Our conveyor stands on M16 levelling feet, and each foot pushes up under a channel folded from thin sheet. The web alone would buckle in, so we need something between the foot and the channel.

The channel is open downwards. Its web is 3 mm thick, and it is 182.8 mm wide between its flanges, with 3 mm radii in the inside corners. The foot screws into a coupling nut, 24 mm across flats, which is welded under your part in the middle. The stud ends 10 mm below the nut's upper face. The load is 2 kN straight up.

Your part is welded into the channel and painted with it. It must lie flat against the web. Quantity: 160 a year.

The load has to reach the channel's flanges, because the web can't carry it. Over a width of 110 mm, the 3 mm sheet alone would see 2,000 N x 183 mm / 4, divided by 169 mm³: about 540 MPa.

A plate of 7.94 mm S235, 170 mm across the channel and 110 mm along it, brings this down to about 79 MPa, without counting the web's help.

With 170 mm of its 182.8 mm filled, the channel has 6.4 mm left on each side. The plate thus clears the 3 mm corner radii, lies flat against the web and still ends close to the flanges.

It is laser-cut, with 5 mm corners. It needs no hole, since the stud ends inside the nut.

The part in CadQuery (millimetres):

```python
"""Foot pad."""

import cadquery as cq

foot_pad = (170, 110, 7.94)
plate_r = 5


def make_foot_pad():
    """Leads a levelling foot's load into the flanges of its channel."""
    return (
        cq.Workplane("XY")
        .box(*foot_pad, centered=(True, True, False))
        .edges("|Z")
        .fillet(plate_r)
    )


result = make_foot_pad()
```
